- Carries a track's sprocket hub outside a robot's hull and drives it from a gearhead inside.
- Datum: the hull wall's outer face, outward positive, mm.
- Gearhead: hollow output of 18 bore for a 6 mm key, from -96 to -18.
- Two bearings of 20 bore, 14 wide, starting at -9.4 and 38.5, with a sleeve between their inner rings. These must be clamped endways.
- Lip seal for a 28 mm shaft, from 57.5 to 64.5; the shaft goes in past its lip.
- Hub: 20 bore for a 6 mm key, from 66.5 to 112.5. It comes off from outside.
- Peak torque 60 N m both ways, at up to 191 rpm, with 1.5 kN across the shaft at 92.5.
- Mud and salt outside; 400 a year.

Bending peaks at the outer bearing: 1.5 kN x 47 mm on a 20 mm shaft is about 90 MPa. Torque adds about 53 MPa of shear in the 18 mm end, before the keyway's notch. C45 carries both, and its surface can be hardened for the seal.

The shaft is turned in steps, 209 mm long. A 28 mm collar is at once the bearings' shoulder, the seal's land and the hub's stop. Its land is induction-hardened and ground without lead, so it resists wear and doesn't pump water past the lip, and a cone at each end opens the lip. A nut on an M20 x 1 thread clamps the bearings against the collar. Outside, an M16 thread takes a lock nut that holds the hub.

Both keyways are for 40 mm keys and 3.5 mm deep. The rest is zinc-plated; bearing seat and land are masked. Salt water reaches the land up to the lip: bare C45 would rust there, and the rust would wear the lip and let water in. So the land is hard-chromed: once hardened, it is ground to 27.94 mm, plated, and ground to 28 mm without lead, which leaves 0.03 mm of chrome.

The model, in build123d:

```python
"""Drive shaft. It lies along z, outward from the robot's middle; the brief's datum, the hull wall's outer face, is at z = 167.5."""

import math
from build123d import *

LEAD_IN = 0.5  # chamfer on shaft ends and bores
HULL_HALF = 167.5
TUB_T = 2
WALL_IN = HULL_HALF - TUB_T
TRACK_X = 260
SHAFT_BEARING = (20, 47, 14, 28.6)  # 6204-2RS
SEAL = (28, 40, 7)  # DIN 3760 lip seal
SEAL_LEAD_IN = (1.5, 3.5)  # depth and length of the cone that opens its lip, to DIN 3760
SHAFT_D, GEAR_BORE, SHAFT_THREAD_D, SLIP = 20, 18, 16, 0.03
SHAFT_SEAT_D = SHAFT_BEARING[0] + 0.01
BRACKET_T = 5
GEAR_FACE = WALL_IN - BRACKET_T
GEAR_RECESS = 3
HOUSING_FROM = GEAR_FACE - GEAR_RECESS + 0.6
BEARING_X = (HOUSING_FROM, 206)
SPROCKET_W = 36
DRIVE_HUB_FLANGE_T = 8
DRIVE_HUB_FROM = TRACK_X - SPROCKET_W / 2 - DRIVE_HUB_FLANGE_T
DRIVE_HUB_TO = TRACK_X + SPROCKET_W / 2 + 2
SHAFT_FROM, SHAFT_TO = 96, 305
BEARING_NUT = (32, 6, 1)  # KM4: outside, width, pitch
KEY_W = 6
KEY_LENGTH = 40
KEY_DEPTH = 3.5
KEYSEAT_W = KEY_W - 0.03  # P9
KEYS = ((122, GEAR_BORE), (256, SHAFT_D))  # place, and diameter of the seat


def contour(rows):
    """Corners (d, z) of steps or bores (d, from, to). A step may add a lead-in (depth, length), where it rises from a thinner one."""
    points, sizes = [], [math.inf, *(row[0] for row in rows), math.inf]
    for (d, start, end, *lead), before, after in zip(rows, sizes, sizes[2:]):
        depth, length = lead[0] if lead else (0, 0)
        points += [(d - 2 * depth, start), (d, start + length)] if lead and before < d else [(d, start)]
        points += [(d, end - length), (d - 2 * depth, end)] if lead and after < d else [(d, end)]
    return points


def turned(steps, bores=(), lead_in=LEAD_IN):
    """Half section (r, z) of a round piece from its outside steps and bores; the ends are chamfered."""
    def side(rows, way):
        points = [(d / 2, z) for d, z in contour(rows)]
        (r0, z0), (r1, z1) = points[0], points[-1]
        return [(r0 + way, z0), (r0, z0 + abs(way)), *points[1:-1], (r1, z1 - abs(way)), (r1 + way, z1)]
    inside = side(bores, lead_in) if bores else [(0, steps[0][1]), (0, steps[-1][2])]
    return side(steps, -lead_in) + inside[::-1]


def spun(section):
    with BuildPart() as piece:
        with BuildSketch(Plane.XZ):
            Polygon(*section, align=None)
        revolve(axis=Axis.Z)
    return piece.part


COLLAR_X = BEARING_X[1] + SHAFT_BEARING[2]
NUT_THREAD_X = (BEARING_X[0] - BEARING_NUT[1] - 1.5, BEARING_X[0] + 1)
# The collar's diameter is its finished size, with 0.03 of hard chrome on the seal's land.
SHAFT_STEPS = [(GEAR_BORE - SLIP, SHAFT_FROM, NUT_THREAD_X[0]), (SHAFT_SEAT_D, NUT_THREAD_X[0], COLLAR_X),
               (SEAL[0], COLLAR_X, DRIVE_HUB_FROM, SEAL_LEAD_IN), (SHAFT_D - SLIP, DRIVE_HUB_FROM, DRIVE_HUB_TO - 1),
               (SHAFT_THREAD_D, DRIVE_HUB_TO - 1, SHAFT_TO)]

with BuildPart() as shaft:
    add(spun(turned(SHAFT_STEPS)))
    for x, d in KEYS:
        with BuildSketch(Plane.YZ.offset(d / 2 - KEY_DEPTH)), Locations((0, x)):
            SlotOverall(KEY_LENGTH, KEYSEAT_W, rotation=90)
        extrude(amount=KEY_W, mode=Mode.SUBTRACT)

result = shaft.part
```
